- End wall of the sheet cover on the back of a robot's column. The cover shields an electronics box, and this wall closes one open end of it.
- Datum: the column's flat rear wall (x = 0) and the floor of its tub (z = 0), in mm.
- The cover is 2 mm mild steel. Its inner face runs from (0, 235) to (80, 202), (105, 123) and (105, 1). The wall goes against the sheet's cut edge and stays joined to it for good.
- Cover and wall come off together for service, so neither column nor tub floor may be fouled.
- Load: knocks from people and trolleys. Dusty hall.
- 800 a year.

This only has to close a profile, so it is a flat plate, laser-cut from mild steel like the cover, and welded to it. I make it 4 mm thick, twice the cover's gauge: it is the exposed end, and a thicker edge takes the weld with less distortion.

The outline follows the cover but stands proud of it all the way down to the rounded corner at the foot, by 5 mm just above that corner. That gives a ledge for a fillet weld from outside and forgives errors in the cover's bends. The outline's two bends are rounded, with radii of 100 and 40 mm, so nothing catches on them. The outer corner at the foot has a radius of 5 mm: a square one would stick out 5 mm past the cover, where it could snag or cut whoever brushes by. The radius still covers the sheet's edge, but the ledge narrows to nothing over those last 5 mm, so the weld stops 5 mm above the foot. The laser leaves sharp edges, so they are broken by 0.5 mm round both faces.

Toward the column it stops 3 mm short of the wall, and it ends 1 mm above the tub's floor, so the screwed cover seats on its own faces. It needs no holes. The pair is painted after welding.

The part in CadQuery (millimetres):

```python
"""Cover side, in the robot's coordinates: the column's rear wall is x = 478, the tub's floor z = 568, and the cover's cut edge y = 128."""

import cadquery as cq

FLOOR_Z = 568
REAR_X = 478
COVER_Y, COVER_SIDE_GAUGE, COVER_SIDE_EDGE = (-146, 128), 4, 0.5  # the cut edges are broken by the last
COVER_SIDE = [(REAR_X + 3, FLOOR_Z + 1), (590, FLOOR_Z + 1, 5), (590, 700, 100), (562, 790, 40), (REAR_X + 3, 808)]


def make_cover_side():
    side = (
        cq.Workplane("XZ", origin=(0, COVER_Y[1] + COVER_SIDE_GAUGE, 0))
        .polyline([p[:2] for p in COVER_SIDE])
        .close()
        .extrude(COVER_SIDE_GAUGE)
    )
    for x, z, radius in [p for p in COVER_SIDE if len(p) == 3]:
        corner = cq.selectors.NearestToPointSelector((x, COVER_Y[1] + COVER_SIDE_GAUGE / 2, z))
        side = side.edges("|Y").edges(corner).fillet(radius)
    return side.faces("|Y").edges().chamfer(COVER_SIDE_EDGE)


result = make_cover_side()
```
